This upright joins a radiator's two tanks at one side and carries the truck's mounts and fan shroud. Positions are (inward from its outer side face, up from the radiator's lowest point), in mm. M8 bolts run front to rear at (14, 29), (14, 958) and (62, 977), through sleeves 73.5 long, held in rubber bushes whose bevelled rims measure 74.7 over all until they are squeezed. A 6.4 mm rivet at (16, 915) holds a diagonal on the front and another on the rear, each loaded with 0.57 kN. Truck brackets may also use M8 bolts at (14, 53) and (14, 129). From outside, where no spanner reaches behind, M8 screws enter the side at mid-depth, at heights 200, 260, 760 and 820, and the rear at (17, 170), (17, 510) and (17, 850). A vent hose 25 mm thick crosses the side at height 994, at mid-depth. Half of a 1.2 kN shock passes through, outdoors in road salt; 20,000 a year.

Bolts through front and rear and screws in the side suggest a U. It is blanked and pierced flat from 2 mm DC01 steel, folded, and powder coated against salt.

The inside is 74 wide. With 0.06 mm of coat on each face it slides over the 73.5 sleeves with 0.4 to spare. The bushes' rubber rims are 0.8 wider than the coated inside; their bevels let the channel push on over them, and the bolts draw the flanges home.

The flanges are 33 deep beside the core and widen to 74 at the top, where they reach the inner bolt. Two bolts 52 mm apart make that corner stiff against racking. Rounded steps in the edge lead the load into the wider part.

Seven holes of 10.5 take the pilots of M8 weld nuts inside the web and rear flange, so the truck's screws need no spanner behind. The rivet holes are 6.7, which the coat closes to about 6.6. A notch 34 wide and 18 deep in the web's top clears the vent hose.

The model, in CadQuery:

```python
"""Left channel."""

import cadquery as cq

CORE_H = 855
CORE_Z = 80  # the lower header above the floor
LUG_H = 81
FRAME_W, FLANGE, CHANNEL_Z = 772, 33, 14
FRAME_D, SHEET, SHEET_R, EDGE_R = 78, 2, 2, 3
BOLT_X, INNER_X = 372, 324
TOP_BOLT_H, LEFT_BOLT_H, RIGHT_BOLT_H, BOTTOM_BOLT_H = 23, 42, 47, 51
LEFT_TOP = 57
GUSSET_X = 312
GUSSET_IN = 317
GUSSET_R = 20
SPARE_HOLES = (53, 129)  # for the truck's own brackets
MOUNT_Z = (200, 260, 760, 820)  # M8 nuts in each web take the brackets of the truck's rubber mounts, two low and two high
SHROUD_X, SHROUD_Z = 369, (170, 510, 850)  # M8 nuts in each rear flange take the fan shroud
PILOT_HOLE = 10.5
VENT_NOTCH_W, VENT_NOTCH_H = 34, 18  # room for the vent hose in the left web
BOLT_HOLE = 9
RIVET_HOLE = 6.7  # the powder coat closes it to the rivet's 6.5 to 6.6
CORE_TOP = CORE_Z + CORE_H
INSIDE, EDGE, BEND_W = FRAME_D - 2 * SHEET, FRAME_W / 2 - FLANGE, SHEET + SHEET_R
TOP_BOSSES = [(-BOLT_X, TOP_BOLT_H), (-INNER_X, LEFT_BOLT_H), (INNER_X, RIGHT_BOLT_H), (BOLT_X, TOP_BOLT_H)]
BOTTOM_BOSSES = [(-BOLT_X, BOTTOM_BOLT_H), (BOLT_X, BOTTOM_BOLT_H)]
BOLTS = [(x, CORE_TOP + h) for x, h in TOP_BOSSES] + [(x, CORE_Z - h) for x, h in BOTTOM_BOSSES]
RIVETS = [(-370, CORE_TOP - 20), (336, CORE_Z + 11)]
LEFT_EDGE = [(EDGE, CHANNEL_Z, EDGE_R), (EDGE, CORE_TOP - 50, GUSSET_R), (GUSSET_IN, CORE_TOP + 18, GUSSET_R),
             (GUSSET_IN, CORE_TOP + 34, SHEET), (GUSSET_X, CORE_TOP + 34, SHEET), (GUSSET_X, CORE_TOP + LEFT_TOP, 2 * EDGE_R)]


def channel_holes(side):
    """Distance from the middle, height and diameter of the holes in each flange."""
    holes = [(x, z, BOLT_HOLE) for x, z in BOLTS] + [(x, z, RIVET_HOLE) for x, z in RIVETS] + [(-BOLT_X, z, BOLT_HOLE) for z in SPARE_HOLES]
    return [(abs(x), z, d) for x, z, d in holes if x * side > 0]


def nut_seats(side):
    """Where weld nuts lie inside a channel's web and rear flange."""
    web = [cq.Plane((-SHEET, 0, z), (0, 0, 1), (-1, 0, 0)) for z in MOUNT_Z]
    return web + [cq.Plane((SHROUD_X - FRAME_W / 2, side * INSIDE / 2, z), (0, 0, 1), (0, -side, 0)) for z in SHROUD_Z]


side = -1
edge = LEFT_EDGE

top, corners = edge[-1][1], [(x - FRAME_W / 2, z) for x, z, r in edge]

outer = (
    cq.Workplane("XY")
    .center(-FRAME_D, 0)
    .rect(2 * FRAME_D, FRAME_D)
    .extrude(CORE_TOP + LUG_H)
    .edges("|Z")
    .fillet(BEND_W)
)
inner = (
    cq.Workplane("XY")
    .center(-FRAME_D, 0)
    .rect(2 * FRAME_D - 2 * SHEET, INSIDE)
    .extrude(CORE_TOP + LUG_H)
    .edges("|Z")
    .fillet(SHEET_R)
)

# the rear flange repeats the front one
flange = (
    cq.Workplane("XZ")
    .polyline([(SHEET, top), *corners[::-1], (SHEET, CHANNEL_Z)])
    .close()
    .extrude(FRAME_D, both=True)
)
for (x, z), (_, _, r) in zip(corners, edge):
    flange = flange.edges("|Y").edges(cq.selectors.NearestToPointSelector((x, 0, z))).fillet(r)
for x, z, d in channel_holes(side):
    flange = flange.cut(cq.Workplane("XZ").center(x - FRAME_W / 2, z).circle(d / 2).extrude(FRAME_D, both=True))

u = outer.cut(inner).intersect(flange)

for seat in nut_seats(side):
    u = u.cut(cq.Workplane(seat).circle(PILOT_HOLE / 2).extrude(-2 * SHEET))

vent_notch = (
    cq.Workplane("YZ")
    .center(0, top)
    .rect(VENT_NOTCH_W, 2 * VENT_NOTCH_H)
    .extrude(-SHEET)
    .edges("|X")
    .fillet(2 * EDGE_R)
)
result = u.cut(vent_notch)
```
